Top half of a toy car's greased axle case; 200,000 a year. Positions in mm: across from the mid-plane / ahead of the wheel axis / above it. The lower half meets it at axis height, with 2.3 mm screws from below at ±40.8/27.6, ±22/−4.5 and ±50.4/−5.1. Inside lie two motors (25.1 × 20.4 × 15.4, axis 22.2 ahead, noses at ±29.3), 4 mm wheel shafts, and 2 mm gear pins 13/5 and 9.8/−5 ahead/above, in slots open upward; the first pin's forks rise 6.8. The gears, 16.7 across on the pins and 17.7 on the shafts, lie between ±32.4 and ±43.3. The motor leads leave through a grommet in a 5 mm hole at −13/−8.4/0. Outside come a 6 mm link ball at 0/−4/16.5 under a cap screwed at ±16.6, 6 mm balls at ±31.5/−16/0, strut eyes 4.3 wide on 3 mm shoulder screws at ±32.3/3/17.5, and a bumper at ±25.5/40/3. Wheels at ±71.5 push up with 14.5 N, 100 N in landings. The top link must stop the axle's roll at 13°.

The wheels sit outside the case, so their load tries to pry the outer shaft seats open. A boss behind each shaft takes the screw at ±50.4, close to that seat. The rear screw bosses are joined to the back wall and ribbed to the bulkheads.

The case is ABS with mostly 1.2 mm walls. A bulkhead on each side parts motor from gears and carries the inner shaft seat. Tongues reach down into the open slots and hold the gear pins in their seats, so the pins need no fasteners.

For each strut, a thick lug takes the screw's thread and an outer cheek its shoulder, 5.3 mm apart, which leaves the eye room to rock. Two ribs behind the top ball meet the link at 13° of roll.

It is injection moulded, parted at the axis. Side slides form the strut holes and a front slide the bumper's.

The model, in build123d:

```python
"""Upper housing. The origin lies on the wheel axis in the mid-plane; x is across, -y ahead and z up."""

import math
from functools import cache
from build123d import *

WALL = 1.2
DRAFT = 1
COVE = WALL / 2  # radius in the inside corners between walls
PILOT = 1.85
BOSS_D = 5
WHEELBASE = 165
WHEEL_R = 37
PIN_D = 2
MODULE = 0.5
PINION_TEETH, GEAR_TEETH, OUTPUT_TEETH = 10, 32, 34
STAGE, LAST_STAGE = MODULE * (PINION_TEETH + GEAR_TEETH) / 2, MODULE * (PINION_TEETH + OUTPUT_TEETH) / 2
GEAR_RISE = 5
SECOND_AT = (-math.sqrt(LAST_STAGE**2 - GEAR_RISE**2), -GEAR_RISE)
FIRST_AT = (SECOND_AT[0] - math.sqrt(STAGE**2 - (2 * GEAR_RISE) ** 2), GEAR_RISE)
MOTOR_AT = (FIRST_AT[0] - math.sqrt(STAGE**2 - GEAR_RISE**2), 0)
MOTOR_FLATS = 15.4
MOTOR_L = 25.1
MOTOR_BOSS = 6.15
MOTOR_X = 29.3
BULKHEAD_X, BULKHEAD_T, PIN_RIB_X, THRUST_X = (29.4, 32.2), 1.2, 43.8, 44.7  # the pins' outer rib stands 0.6 clear of the gears' gated ends, as room for the scar
GEAR_PIN_X, GEAR_PIN_L, FORK_TOP = 30.7, 14.5, 6.8
FORK_FOOT_X, FORK_FOOT = 45.5, 0.35  # in the end wall the fork's foot is wider, so that both edges of its window lean 3 degrees or more
PIN_SEAT = 2.02
SHAFT_SEAT = 4.12
SHAFT_D = 4
SHAFT_X = 29.4
CASE_X, CASE_BACK, CASE_HALF = 46.5, 9, 9.5
MOTOR_BULGE_R, GEAR_BULGE_R, GEAR_BULGE_X, SHAFT_BULGE_R = 12, 10.4, 23.5, 12.2
SUMP_X, SUMP_Z = 17.5, -18
BANDS = [((6, 27), 0.4), ((26, 40), 0.8)]  # each side of the middle: span, height
END_BOSS_R, END_BOSS_X = 8, 57
DECK_X, DECK_Y, DECK_Z, DECK_BOLTS = 26, (-15.5, -1), 16.5, (-18.8, -6.2, 6.2, 18.8)
CAP_X = 20
CAP_Y = (-0.8, 8.8)
CAP_SCREW_X = 16.6
CASE_SCREWS = [(s * x, y) for s in (1, -1) for x, y in ((40.8, -27.6), (22, 4.5))]
CASE_PILOT_L, LEAD_X = 7, -13
END_SCREWS = [(s * 50.4, 5.1) for s in (1, -1)]
END_PILOT_L = 5.4
BUMPER_SCREW = (25.5, 3)
BUMPER_BACK = -40
CUP_D = 6.2
NECK_SLOT = 4.8
CENTRE_BALL, SIDE_BALL = (0, 4, DECK_Z), (31.5, 16, 0)  # on the axle
LINK_Y = -36
HINGE_Z = 91.3
CENTRE_LINK_T = 3.5
CENTRE_NECK_D = 3.6
ROLL_STOP_X, ROLL_STOP_Y = (6.4, 8.8), 14.4
STRUT_X = 32.3
STRUT_FOOT = (-3, 17.5)
CLEVIS_GAP = 5.3
CLEVIS_R = 4.5
CLEVIS_IN = 24.2
CLEVIS_OUT = 38.2
SHOULDER_D = 3
ROLL = 13
ROLL_PITCH = 6.6
GROMMET_HOLE = 5


def polar(r, angle):
    return r * math.cos(math.radians(angle)), r * math.sin(math.radians(angle))


def post(x, y, z0, z1, d, draft=DRAFT):
    """A round boss or core pin, d across at z0 and narrowing toward z1."""
    h = abs(z1 - z0)
    base = Plane((x, y, z0), x_dir=(1, 0, 0), z_dir=(0, 0, z1 - z0))
    return Solid.make_cone(d / 2, d / 2 - h * math.tan(math.radians(draft)), h, base) if draft else Solid.make_cylinder(d / 2, h, base)


def pilot(x, y, z0, z1):
    """The hole that a tapping screw enters at z0."""
    return post(x, y, z0, z1, PILOT, 0.6)


def rod(a, b, d):
    """A cylinder from a to b."""
    return Solid.make_cylinder(d / 2, (Vector(b) - Vector(a)).length, Plane(a, z_dir=Vector(b) - Vector(a)))


def drafted(sketch, z0, z1, draft=DRAFT):
    """A plan that stands at z0, drawn out to z1 and narrowing on the way."""
    with BuildPart() as block:
        with BuildSketch(Plane.XY.offset(z0)):
            add(sketch)
        extrude(amount=abs(z1 - z0), taper=draft)
        if z1 < z0:
            mirror(about=Plane.XY.offset(z0), mode=Mode.REPLACE)
    return block.part


def pad(xs, ys, z0, z1, r=0, draft=DRAFT):
    """A block or pocket that spans xs and ys at z0 and narrows toward z1; a negative draft widens it."""
    grow = max(-2 * abs(z1 - z0) * math.tan(math.radians(draft)), 0)
    with BuildSketch() as plan:
        with Locations((sum(xs) / 2, sum(ys) / 2)):
            Rectangle(abs(xs[1] - xs[0]) + grow, abs(ys[1] - ys[0]) + grow)
    block = drafted(plan.sketch, *((z1, z0) if draft < 0 else (z0, z1)), abs(draft)).solid()
    return block.fillet(r, [e for e in block.edges() if abs(e.tangent_at().Z) > 0.1]) if r else block


def around(middle, half):
    return middle - half, middle + half


def prism(plane, points, start, end):
    """An outline on a plane, drawn out from start to end along its normal."""
    with BuildPart() as bar:
        with BuildSketch(plane.offset(start)):
            Polygon(*points, align=None)
        extrude(amount=end - start, dir=plane.z_dir)
    return bar.part


def slab(profile, xs, parting=0, draft=DRAFT, reach=30):
    """A side profile drawn out over xs, its two ends drafted from the parting."""
    x0, x1 = sorted(xs)
    lean = reach * math.tan(math.radians(draft))
    with BuildPart() as part:
        with BuildSketch(Plane.YZ.offset(x0 - 1)):
            add(profile)
        extrude(amount=x1 - x0 + 2, dir=(1, 0, 0))
        ends = [(x0, parting), (x0 + lean, parting - reach), (x1 - lean, parting - reach), (x1, parting), (x1 - lean, parting + reach), (x0 + lean, parting + reach)]
        add(prism(Plane.XZ, ends, -100, 100), mode=Mode.INTERSECT)
    return part.part


def turned(points):
    """A half section of (radius, z), revolved about z."""
    with BuildPart() as part:
        with BuildSketch(Plane.XZ):
            Polygon(*points, align=None)
        revolve(axis=Axis.Z)
    return part.part


def corners(part, inside=True, least=50):
    """The edges where two faces meet in an inside or an outside corner of so many degrees or more."""
    sides = {}
    for face in part.faces():
        for edge in face.edges():
            sides.setdefault(edge, []).append((edge, face))
    turn = lambda edge, a, b: a.normal_at(edge @ 0.5).cross(b.normal_at(edge @ 0.5)).dot(edge % 0.5) * (-1 if inside else 1)
    pairs = [pair for pair in sides.values() if len(pair) == 2]
    return ShapeList(edge for (edge, a), (_, b) in pairs if edge.length > 0.001 and turn(edge, a, b) > math.sin(math.radians(least)))


def ball(centre, d):
    return Solid.make_sphere(d / 2, Plane(centre))


def inset(points, by):
    """An outline moved inward by so much."""
    ring = [Vector(p) for p in points]
    turn = math.copysign(1, sum(a.cross(b).Z for a, b in zip(ring, ring[1:] + ring[:1])))
    moved = []
    for a, p, b in zip(ring[-1:] + ring[:-1], ring, ring[1:] + ring[:1]):
        m, n = (Vector(-e.Y, e.X).normalized() * turn for e in (p - a, b - p))
        moved.append(p + (m + n) * (by / (1 + m.dot(n))))
    return [(p.X, p.Y) for p in moved]


def motor_profile(thin):
    with BuildSketch() as profile:
        with Locations(MOTOR_AT):
            Circle(MOTOR_BULGE_R - thin)
            Rectangle(2 * MOTOR_BULGE_R + 4, 2 * (CASE_HALF - thin), mode=Mode.INTERSECT)
        fillet(profile.vertices().filter_by(lambda v: abs(v.Y) > 1), 3.5 - thin)
    return profile.sketch


def outline(points, radius=0):
    with BuildSketch() as profile:
        Polygon(*points, align=None)
        if radius:
            fillet(profile.vertices().filter_by(lambda v: abs(v.Y) > CASE_HALF + 2), radius)
    return profile.sketch


@cache
def case_body(thin):
    """The housing's outer body, or the room in it when made thinner by the wall."""
    end, half = (THRUST_X if thin == WALL else CASE_X - thin), CASE_HALF - thin
    with BuildSketch() as middle:
        add(motor_profile(thin))
        Polygon((MOTOR_AT[0], -half), (CASE_BACK - thin - 0.2, -half), (CASE_BACK - thin, 0), (CASE_BACK - thin - 0.2, half), (MOTOR_AT[0], half), align=None)
    with BuildSketch() as ends:
        with Locations(FIRST_AT):
            Circle(GEAR_BULGE_R - thin)
        Circle(SHAFT_BULGE_R - thin)
        split(bisect_by=Plane.ZX, keep=Keep.TOP)
    sump = inset([(MOTOR_AT[0] - 6, 3), (MOTOR_AT[0] - 5.6, 0.2 - CASE_HALF), (-15, SUMP_Z), (SHAFT_BULGE_R - 0.5, SUMP_Z), (SHAFT_BULGE_R + 0.08, 3)], thin)
    with BuildSketch() as below:
        add(outline(sump, 4 - thin))
        split(bisect_by=Plane.ZX, keep=Keep.BOTTOM)
    deck = inset([(DECK_Y[0] - 2.6, 5), (DECK_Y[0] - 1, DECK_Z - 2.2), (DECK_Y[0] + 1.2, DECK_Z), (DECK_Y[1], DECK_Z), (DECK_Y[1] + 0.2, 5)], thin)
    with BuildPart() as body:
        add(slab(middle.sketch, (-end, end)))
        for s in (-1, 1):
            add([slab(ends.sketch, (s * (GEAR_BULGE_X + thin), s * end)), slab(below.sketch, (s * (SUMP_X + thin), s * end))])
        add(slab(outline(deck), around(0, DECK_X - 1.7 * thin)))
        add(pad((thin - CAP_X - 0.2, CAP_X + 0.2 - thin), (DECK_Y[1] - 3, CAP_Y[1] - thin), 5, DECK_Z - thin))
    return body.part


def clevis(profile, side, parting):
    """The lug and the cheek that a strut's eye lies between."""
    return [slab(profile, (side * a, side * b), parting, 0.6) for a, b in ((CLEVIS_IN, STRUT_X - CLEVIS_GAP / 2), (STRUT_X + CLEVIS_GAP / 2, CLEVIS_OUT))]


def clevis_holes(y, z, side):
    return [rod((side * (CLEVIS_IN - 0.2), y, z), (side * STRUT_X, y, z), PILOT), rod((side * STRUT_X, y, z), (side * (CLEVIS_OUT + 1), y, z), SHOULDER_D + 0.15)]


def lead_notch():
    return rod((LEAD_X, CASE_BACK - 3, 0), (LEAD_X, CASE_BACK + 1, 0), GROMMET_HOLE)


def case_seats():
    """Half-round seats and notches along the parting."""
    with BuildPart() as seats:
        for s in (-1, 1):
            add(rod((s * (SHAFT_X - 1), 0, 0), (s * (END_BOSS_X + 1), 0, 0), SHAFT_SEAT))
            with Locations(Plane((0, 0, 0), z_dir=(s, 0, 0)).location):
                add(turned([(0, CASE_X - 0.3), (END_BOSS_R - 1.8, CASE_X + 0.5), (END_BOSS_R - 1.8, END_BOSS_X - 3.2), (0, END_BOSS_X - 2.2)]))
        add(rod((-BULKHEAD_X[1] - 1, *MOTOR_AT), (BULKHEAD_X[1] + 1, *MOTOR_AT), MOTOR_BOSS + 0.1))
        add(lead_notch())
    return seats.part


def case_room(keep):
    """The motors' room and the two gear chambers of one half, with a bulkhead between them"""
    with BuildSketch() as whole:
        Rectangle(100, 50)
    with BuildPart() as room:
        add(case_body(WALL))
        add([slab(whole.sketch, (s * BULKHEAD_X[0], s * (BULKHEAD_X[0] + BULKHEAD_T)), draft=-0.6) for s in (-1, 1)], mode=Mode.SUBTRACT)
        split(bisect_by=Plane.XY, keep=keep)
    ledge = lambda e: e.bounding_box().size.X > 1 and 0 < e.center().Z < CASE_HALF  # along the back wall, narrower than the radius
    return [cell.fillet(COVE, corners(cell, False, 40).filter_by(lambda e: abs(e.center().Z) > 0.01 and not ledge(e))) for cell in room.solids()]


def case_half(up):
    """What both halves share."""
    keep = Keep.TOP if up > 0 else Keep.BOTTOM
    with BuildSketch() as cradle:
        with Locations(MOTOR_AT):
            Rectangle(2 * MOTOR_BULGE_R, -2 * SUMP_Z)
            Rectangle(2 * MOTOR_BULGE_R, MOTOR_FLATS + 0.1, mode=Mode.SUBTRACT)
    back, pins = MOTOR_X - MOTOR_L - 0.1, (FIRST_AT[0] - 4.3, SECOND_AT[0] + 2.6)
    with BuildPart() as ribs:
        for s in (-1, 1):
            add([slab(cradle.sketch, around(s * x, 0.5), draft=-0.6) for x in (10, 24.9)])
            add([pad((s * (BULKHEAD_X[0] + 0.4), s * BULKHEAD_X[1]), ys, 0, 20 * up, draft=-0.6) for ys in (pins, around(0, SHAFT_D / 2 + 1.4))])
            add(pad((s * PIN_RIB_X, s * CASE_X), pins, 0, 20 * up, draft=-0.6))
            add(pad((s * (back - 1.1), s * back), around(MOTOR_AT[0], 4.6), 0, 20 * up, draft=-0.6))
        add(case_body(WALL / 2), mode=Mode.INTERSECT)
        split(bisect_by=Plane.XY, keep=keep)
    with BuildPart() as case:
        add(case_body(0))
        add([slab(motor_profile(-high), (s * a, s * b)) for (a, b), high in BANDS for s in (-1, 1)])
        for s in (-1, 1):
            with Locations(Plane((0, 0, 0), z_dir=(s, 0, 0)).location):
                add(turned([(0, CASE_X - 1), (END_BOSS_R, CASE_X - 1), (END_BOSS_R, END_BOSS_X - 3), (END_BOSS_R - 0.6, END_BOSS_X - 1.4), (END_BOSS_R - 2, END_BOSS_X - 0.2), (0, END_BOSS_X)]))
            with Locations(Plane((0, *MOTOR_AT), z_dir=(s, 0, 0)).location):
                add(turned([(0, CASE_X - 1), (4.6, CASE_X - 1), (4.6, CASE_X + 1.6), (3.6, CASE_X + 2.4), (0, CASE_X + 2.5)]))
            add([pad(around(s * SIDE_BALL[0], 4.8), (SHAFT_BULGE_R - 3, SIDE_BALL[1] + 4.6), 0, z, 2) for z in (-4.5, 4.5)])
        split(bisect_by=Plane.XY, keep=keep)
        add(case_room(keep), mode=Mode.SUBTRACT)
        add(ribs.part)
        add(case_seats(), mode=Mode.SUBTRACT)
        add([ball((s * SIDE_BALL[0], *SIDE_BALL[1:]), CUP_D) for s in (-1, 1)], mode=Mode.SUBTRACT)
        long = corners(case.part).filter_by(lambda e: e.length > CASE_HALF)
        in_bosses = long.filter_by(lambda e: abs(e.center().X) > CASE_X + 0.3)
        on_top = long.filter_by(lambda e: e.center().Z > CASE_HALF + 0.1)
        fillet(in_bosses + on_top, COVE)
    return case.part


def pin_ends(side, play=0.1):
    return side * (GEAR_PIN_X - play), side * (GEAR_PIN_X + GEAR_PIN_L + play)


def pin_seats(side):
    a, b = pin_ends(side)
    return [rod((a, *at), (b, *at), PIN_SEAT) for at in (FIRST_AT, SECOND_AT)]


def fork_outline(grow=0, foot=0):
    """The first gear's pin lies above the parting, in two forks of the lower half; their sloping side leads the upper half on."""
    y, top = FIRST_AT[0], FORK_TOP + grow
    return [(y - 3.2 - grow, 0), (y + 2 + grow + foot, 0), (y + 1.92 + grow, top), (y - 2.1 - grow, top)]


def fork_rooms(side):
    """Where the upper half gives way to the forks; the outer fork closes its end wall."""
    spans = [(BULKHEAD_X[0] - 1, BULKHEAD_X[1] + 1, 0), (PIN_RIB_X - 1, FORK_FOOT_X, 0), (FORK_FOOT_X - 0.1, CASE_X + 1, FORK_FOOT)]
    return [prism(Plane.YZ, fork_outline(0.1, foot), *sorted((side * a, side * b))) for a, b, foot in spans]


def case_bosses(up, d):
    with BuildPart() as bosses:
        add([post(x, y, 0, up * 20, d, -0.6) for x, y in CASE_SCREWS])
        if up > 0:  # the rear ones are joined to the wall, and ribbed to the bulkhead
            add([pad(around(x, d / 2 - 0.4), (y, CASE_BACK - 0.6), 0, 20, draft=-0.6) for x, y in CASE_SCREWS if y > 0])
            add([pad((x, math.copysign(BULKHEAD_X[0] + 0.4, x)), around(y, WALL / 2), 0, 20, draft=-0.6) for x, y in CASE_SCREWS if y > 0])
        else:  # the front ones, to the end wall
            add([pad((x, math.copysign(CASE_X, x)), around(y, d / 2 - 0.7), 0, -20, draft=-0.6) for x, y in CASE_SCREWS if y < 0])
        add(case_body(WALL / 3), mode=Mode.INTERSECT)
    return bosses.part


def end_bridges(up, d):
    """Behind each half shaft, a bridge across the hollow of the end boss takes a screw"""
    with BuildPart() as bridges:
        add([pad([math.copysign(at, x) for at in (CASE_X - 1, END_BOSS_X - 2)], (y - d / 2, END_BOSS_R), 0, up * END_BOSS_R, draft=-DRAFT) for x, y in END_SCREWS])
        add(rod((-END_BOSS_X, 0, 0), (END_BOSS_X, 0, 0), 2 * (END_BOSS_R - WALL)), mode=Mode.INTERSECT)
        add(rod((-END_BOSS_X, 0, 0), (END_BOSS_X, 0, 0), SHAFT_D + 1), mode=Mode.SUBTRACT)
    return bridges.part


def bumper_pilots():
    x, z = BUMPER_SCREW
    return [rod((s * x, BUMPER_BACK - 1, z), (s * x, BUMPER_BACK + 6.2, z), PILOT) for s in (-1, 1)]


def lug_corings(grow):
    return [pad(around(s * (CLEVIS_IN + 2.6), 1.4 + grow), around(STRUT_FOOT[0] - 1.2, 3.4 + grow), 0, STRUT_FOOT[1] - 2.6 + grow) for s in (-1, 1)]


def roll_stop(side):
    """The rib that a prong of the centre link meets at the end of the axle's roll"""
    link = Plane(Pos(CENTRE_BALL) * Rot(CENTRE_SLOPE - ROLL_PITCH, 0, 0) * Rot(0, side * ROLL, 0)).offset(-CENTRE_LINK_T / 2)
    return pad([side * x for x in ROLL_STOP_X], (CASE_BACK - 1, ROLL_STOP_Y), 0, DECK_Z + 8, draft=0.6).split(link, keep=Keep.BOTTOM)


CENTRE_SPAN = Vector(0, CENTRE_BALL[1] - WHEELBASE / 2 - LINK_Y, CENTRE_BALL[2] + WHEEL_R - HINGE_Z)
CENTRE_SLOPE = math.degrees(math.atan2(-CENTRE_SPAN.Z, -CENTRE_SPAN.Y))

y, z = STRUT_FOOT
with BuildSketch() as lug:
    Polygon((y - CLEVIS_R - 3, z - 5.4), (y, z - 6.6), (y + CLEVIS_R + 0.3, z - 6.2), (y + CLEVIS_R, z), (y - CLEVIS_R + 0.3, z + 1.5), align=None)
    with Locations(STRUT_FOOT):
        Circle(CLEVIS_R)
with BuildPart() as outside:
    for s in (-1, 1):
        add([*clevis(lug.sketch, s, z - 7), roll_stop(s)])
        add(pad(around(s * BUMPER_SCREW[0], 2.8), (BUMPER_BACK, MOTOR_AT[0] - 8), 0, 2 * BUMPER_SCREW[1], 1))
    with BuildSketch(Plane.XY.offset(DECK_Z)):  # dummy bolt heads
        with Locations([(x, -7.5) for x in DECK_BOLTS]):
            RegularPolygon(2.6, 6)
    extrude(amount=1.3, taper=12)
    add(case_body(WALL / 2), mode=Mode.SUBTRACT)
with BuildPart() as half:
    add(case_half(1))
    add([pad((s * SUMP_X, s * (GEAR_BULGE_X + WALL / 2)), (CASE_BACK - WALL / 2, SHAFT_BULGE_R - 0.1), 0, WALL) for s in (-1, 1)])  # lips close the deep ends of the lower half
    add([outside.part, case_bosses(1, BOSS_D + 0.4), end_bridges(1, BOSS_D - 1.4)])
    add([post(x, y, 0, END_PILOT_L + 1, BOSS_D) for x, y in END_SCREWS])
    add([pilot(x, y, 0, END_PILOT_L) for x, y in END_SCREWS], mode=Mode.SUBTRACT)
    add([post(s * CAP_SCREW_X, CENTRE_BALL[1], DECK_Z - WALL / 2, DECK_Z - 7.4, BOSS_D + 2.8) for s in (-1, 1)] + [post(*CENTRE_BALL[:2], DECK_Z - WALL / 2, DECK_Z - 4.5, CUP_D + 2.4)])
    add([pilot(x, y, 0, CASE_PILOT_L) for x, y in CASE_SCREWS] + [pilot(s * CAP_SCREW_X, CENTRE_BALL[1], DECK_Z, DECK_Z - 6.2) for s in (-1, 1)], mode=Mode.SUBTRACT)
    add([post(x, y, 0, 1, 3.9, 10) for x, y in CASE_SCREWS], mode=Mode.SUBTRACT)
    add([ball(CENTRE_BALL, CUP_D), rod(CENTRE_BALL, Vector(CENTRE_BALL) + (0, *polar(6, 30)), CENTRE_NECK_D + 0.6)], mode=Mode.SUBTRACT)
    add(bumper_pilots() + lug_corings(0), mode=Mode.SUBTRACT)
    for s in (-1, 1):
        add(clevis_holes(y, z, s) + fork_rooms(s), mode=Mode.SUBTRACT)
        inner, outer = pin_ends(s, -0.2)
        for xs in ((inner, s * BULKHEAD_X[1]), (s * PIN_RIB_X, outer)):  # tongues hold both pins down in their seats
            add([pad(xs, around(FIRST_AT[0], PIN_D / 2 + 0.05), FORK_TOP + 0.1, GEAR_RISE + 0.7), pad(xs, around(SECOND_AT[0], PIN_D / 2 - 0.05), 0, 0.7 - GEAR_RISE)])
        add(pin_seats(s), mode=Mode.SUBTRACT)
        add(pad(around(s * SIDE_BALL[0], NECK_SLOT / 2), (SIDE_BALL[1] - 0.6, SIDE_BALL[1] + 6), 0, 5, draft=-DRAFT), mode=Mode.SUBTRACT)

result = half.part
```
